We need the heat-sensing strip for the overload trip of a 5 A breaker, 1,000,000 a year. The load current itself heats it. It must let 5.65 A pass for an hour, and trip within the hour at 7.25 A.

One end is welded to a steel land 3.6 mm long and 6 mm wide. Measured from the land's inner edge, a braid that carries the current away is welded on at 26 mm, and the finger of a trip lever waits at 28.7 mm, 0.4 mm off the cold strip, on its side away from the land. The finger has to be pushed 1.2 mm, against about 1 N.

A screw tilts the land once, at the factory, to set the trip point. Nothing else will be adjusted, so strips must be alike from batch to batch.

The strip must move the finger and also push it, so its own give counts. Against 1 N at 28.7 mm, a section of 4 x 0.6 mm yields about 0.7 mm (28.7³ / (3 × 150,000 × 0.072)). With 0.4 mm idle and 1.2 mm to release, it has to warp 2.3 mm.

I estimate 1.7 mm at 5.65 A. Heating grows with the square of the current, so 7.25 A gives 1.7 × (7.25 / 5.65)² = 2.8 mm. The trip point lies between the two, to be tested.

A high-resistance grade, TB 20110, lets so short a strip heat itself: 1.1 µΩ m × 26 mm / 2.4 mm² = 12 mΩ, or 0.6 W at 7.25 A.

The length of 33.8 mm covers the 3.6 mm weld land and reaches 1.5 mm past the finger. The strip is a flat blank without bends, so its shape varies little between batches. Its corners are rounded to 0.5 mm.

The blank is the same either way up, but the strip works only with its high-expansion side on the land: upside down, it bends away from the finger and never trips. So I order the bimetal with that side marked along its length, so that every blank shows it, and the marked side is welded to the land. The mark is etched, as ink would get into the weld.

The model, in FreeCAD:

```python
"""Bimetal. Grade TB 20110, 12 milliohms: at the finger it warps 1.7 at 5.65 A and 2.8 at 7.25 A.
It trips at 2.3: 0.4 idle, 1.2 to unlatch, and 0.7 that it gives against the latches.
X starts at the land's outer end: the land's inner edge is at 3.6, the braid at 29.6, the finger at 32.3.
Z = 0 is the high-expansion side, which is marked by etching and lies on the land."""

import FreeCAD as App
import Part
from FreeCAD import Vector

bimetal_size = (33.8, 4, 0.6)

strip = Part.makeBox(*bimetal_size, Vector(0, -bimetal_size[1] / 2, 0))
corners = [e for e in strip.Edges if abs(e.BoundBox.ZLength - bimetal_size[2]) < 0.01]

result = strip.makeFillet(0.5, corners)
Part.show(result)
```
